- Cross pin of a subsea gripper: passes the ram's force from the rod head to two jaws. 60 a year.
- Datum: the middle of the pin. Everything repeats on both sides.
- Rod head: 14.5 mm wide.
- Bronze blocks for the lower jaw from 7.35 to 18.25 mm, for the upper jaw from 18.35 to 29.25 mm. They swivel on the pin and slide in slots 18 mm wide.
- A bronze guide shoe from 29.35 mm outward, in a track 14 mm wide.
- Cover plates close the tracks at 36.26 mm.
- Worst load: a stalled cut, 6.9 kN pushed by the rod head and taken by the upper jaw's blocks alone. Each shoe takes up to 1.5 kN sideways.
- The bores are made to suit the pin. Seawater and silt.

Bending in the stalled cut sizes this pin. Half the push, 3.4 kN, acts at the upper block 23.8 mm out, against the rod head's share at 3.6 mm: 69 Nm. On the 14.96 mm body that is 211 MPa. A 12 mm pin would see about 410 MPa. Much more than 15 mm would leave the blocks no wall in their 18 mm slots.

Bright-drawn 316 stands the sea, and drawing lifts its yield well above the 205 MPa of soft bar.

The ends step down to 9.96 mm so that the shoes keep a wall in the 14 mm tracks. They carry only the shoes' 1.5 kN, about 4 mm from the shoulder.

At 71.9 mm long the pin has 0.3 mm of play at each cover plate. The covers keep it in, so it needs no clips or threads. The ends are turned, then the body is centreless ground.

CAD program (build123d, mm):

```python
"""Drive pin."""

from build123d import *

LEAD = 0.5  # lead-in chamfer
FIT = 0.04
PLATE_T = 4.76
BLOCK_W = 63
EYE_W = 14.5
PIN_D, PIN_END_D, PIN_GAP, PIN_END_GAP = 15, 10, 0.1, 0.3
SLIDER_L = 10.9
PLATE_Y = BLOCK_W / 2 + PLATE_T
LOWER_SLIDER_Y = EYE_W / 2 + PIN_GAP
UPPER_SLIDER_Y = LOWER_SLIDER_Y + SLIDER_L + PIN_GAP
SHOE_Y = UPPER_SLIDER_Y + SLIDER_L + PIN_GAP
PIN_L = 2 * (PLATE_Y - PIN_END_GAP)  # the cover plates keep it in


def shaft(d, start, end, lead=LEAD):
    return [(d - 2 * lead, start), (d, start + lead), (d, end - lead), (d - 2 * lead, end)]


def half_section(outside, inside=None):
    inside = inside or [(0, outside[0][1]), (0, outside[-1][1])]
    with BuildSketch(Plane.XZ) as section:
        Polygon(*[(d / 2, z) for d, z in outside + inside[::-1]], align=None)
    return section.sketch


PIN_OUT = [
    *shaft(PIN_END_D - FIT, -PIN_L / 2, 0)[:2], (PIN_END_D - FIT, -SHOE_Y), *shaft(PIN_D - FIT, -SHOE_Y, SHOE_Y, 1),
    (PIN_END_D - FIT, SHOE_Y), *shaft(PIN_END_D - FIT, 0, PIN_L / 2)[2:]]

with BuildPart() as pin:
    revolve(half_section(PIN_OUT), Axis.Z)

result = pin.part
```
